Two cranks side by side move a small car's steering. One is turned by the servo through a sprung overload arm; the other follows, and both should be the same part. Heights are from the foot of the fixed post.
- Post: 4 mm diameter, 26 mm of free height.
- Cross plate: pivots 14.5 mm from the post on a 3 x 4 mm shoulder screw with a 2.2 x 4.5 tapping thread; the shoulder seats at 9.6.
- Overload arm: 7.6 mm bore in a 10.8 mm hub, with a 90 degree keel whose edge lies at 6.6, square to the crank's own arm.
- Its spring, 7.7 mm inside, works between 13.6 and 22.6, under an M7 x 0.75 nut 2 mm thick.
- The crank turns 36 degrees each way. After a knock, the arm must find its centre again from that far off.
- It lets go at 0.11 N m. 400 a year.

Everything stacks on one post, so the crank is a tall sleeve with an arm near its foot. The overload arm's keel drops into a V across the hub. The V is 4 mm deep with 45 degree flanks. On the arm's 5.4 mm radius, 4 mm sideways is 48 degrees, so after a 36 degree slip the keel is still on a flank and slides home.

Above the V, a 7.3 mm sleeve guides arm and spring, and the top is threaded M7 x 0.75 for the nut. The crank's arm is 4.5 mm thick, the full length of the shoulder screw's thread.

I mould it in glass-filled nylon, because the V's flanks take the wear and the shape repeats 400 times a year. Two pins form the long bore and meet half way, so it is narrowest there, 4.2 mm, and opens to 4.44 mm at the ends. The thread is cut afterwards.

CAD program (OpenSCAD, mm):

```openscad
// Steering crank. Turns on a steering post whose foot is at z = 24, its arm toward -x.
// The overload arm (SAVER) sits in its V until a knock lifts it up a flank.

$fn = 96;

DRAFT = 0.7;
PLAY = 0.1;
PILOT = 1.7;
SHOULDER_THREAD = 4.5;
DRIVE_Z = 43;  // with CASE_BOSS_H added, the top of the post
CASE_BOSS_H = 7;
POST_D = 4;
POST_FROM = 24;
CRANK_L = 14.5;
DECK_Z = DRIVE_Z + CASE_BOSS_H;
CRANK_TOP = 33.6;
CRANK_HUB = 11.6;
SLEEVE_D = 7.3;
SAVER_T = 4;
// depth and bottom of the 90 degree V, whose flanks reach over 48 degrees each way
SAVER_V = 4;
SAVER_V_Z = 30.6;
SAVER_SPRING_L = 9;
SAVER_THREAD = 7;
SAVER_NUT_Z = CRANK_TOP + SAVER_T + SAVER_SPRING_L;

ARM_W = 5.4;
SHANK_D = 6.4;
SLEEVE_DRAFT = 0.55;

under = CRANK_TOP - SHOULDER_THREAD;
top = DECK_Z - PLAY;
eps = 0.01;

// The radius left at the end of a round boss that narrows with draft.
function end_r(d, length, draft = DRAFT) = d / 2 - length * tan(draft);

// A round boss that narrows toward its top.
module boss(d, length) {
    cylinder(h = length, r1 = d / 2, r2 = end_r(d, length));
}

module arm() {
    hull()
        for (x = [0, -CRANK_L])
            translate([x, 0, under])
                boss(ARM_W, SHOULDER_THREAD);
}

module hub() {
    translate([0, 0, under])
        boss(CRANK_HUB, SAVER_V_Z + SAVER_V - under);
}

module saver_v() {
    reach = SAVER_V + eps;
    translate([0, 0, SAVER_V_Z])
        rotate([90, 0, 0])
            linear_extrude(2 * CRANK_HUB, center = true)
                polygon([[0, 0], [reach, reach], [-reach, reach]]);
}

// The shank below the hub, and the sleeve and thread above it.
module stem() {
    foot = POST_FROM + PLAY;
    sleeve_top = SAVER_NUT_Z - 1;
    rotate_extrude()
        polygon([
            [0, foot],
            [end_r(SHANK_D, under - foot), foot],
            [SHANK_D / 2, under],
            [SLEEVE_D / 2, SAVER_V_Z],
            [end_r(SLEEVE_D, sleeve_top - SAVER_V_Z, SLEEVE_DRAFT), sleeve_top],
            [SAVER_THREAD / 2, sleeve_top],
            [SAVER_THREAD / 2, top],
            [0, top]
        ]);
}

// The bore for the post, narrowest at its middle.
module post_bore() {
    middle = (POST_FROM + top) / 2;
    mouth = POST_D / 2 + 0.22;
    rotate_extrude()
        polygon([
            [0, POST_FROM],
            [mouth, POST_FROM],
            [POST_D / 2 + PLAY, middle],
            [mouth, top],
            [mouth, top + eps],
            [0, top + eps]
        ]);
}

difference() {
    union() {
        difference() {
            union() {
                arm();
                hub();
            }
            saver_v();
        }
        stem();
    }
    post_bore();
    translate([-CRANK_L, 0, under - eps])
        cylinder(h = SHOULDER_THREAD + 2 * eps, d = PILOT);
}
```
